No screw may show on the outside of a robot's painted ABS hood, yet its lower edge must be screwed down. This part sits on the hood's inside and takes an M5 screw from below, one on each side of the robot. Take the screw's axis and the shelf on which the part stands as datum. The hood's inner skin is 24 mm away at shelf height and leans in toward the screw by 4 degrees as it rises; it is flat there, 4 mm thick, and free for at least 60 mm upward. The screw enters up to 7 mm and is undone at service, so the thread must last. A pull on the hood loads one screw with 100 N, up or down. Surroundings are dry and indoors. The robots take 1,000 a year.

A bonded block keeps the outside clean, and ABS on ABS bonds well and grows with the hood. Its section is constant across the width, so it is sawn from bar, with one end cut at the hood's 4 degrees to lie flat on the skin.

The pull acts 24 mm from the bond and tries to peel it, so height matters most. The bonded face is 30 mm wide and 40 mm high. At 100 N the peel moment of 2.4 N m makes 0.3 MPa at its edge; a block 12 mm high would see eleven times that.

The foot is 36 mm long, from the skin to 12 mm behind the screw, which gives the block a steady stand on the shelf. ABS threads would wear, so a 6 mm hole, 12 mm deep, takes an M5 insert 8 mm long, melted in before the block is bonded.

The part in CadQuery (millimetres):

```python
"""Hood block."""

import math
import cadquery as cq

DRAFT = 4
BLOCK_REACH, BLOCK_TAIL, BLOCK_W, BLOCK_H = 24, 12, 16, 12
INSERT_D = 6
HOOD_BLOCK = (30, 40)


def tan(degrees):
    return math.tan(math.radians(degrees))


def make_cover_block(wide=BLOCK_W, high=BLOCK_H):
    side_view = [(-BLOCK_TAIL, 0), (BLOCK_REACH, 0), (BLOCK_REACH - high * tan(DRAFT), high), (-BLOCK_TAIL, high)]
    block = cq.Workplane("XZ").polyline(side_view).close().extrude(wide / 2, both=True)
    bore = cq.Workplane("XY").circle(INSERT_D / 2).extrude(BLOCK_H)
    return block.cut(bore)


result = make_cover_block(*HOOD_BLOCK)
```
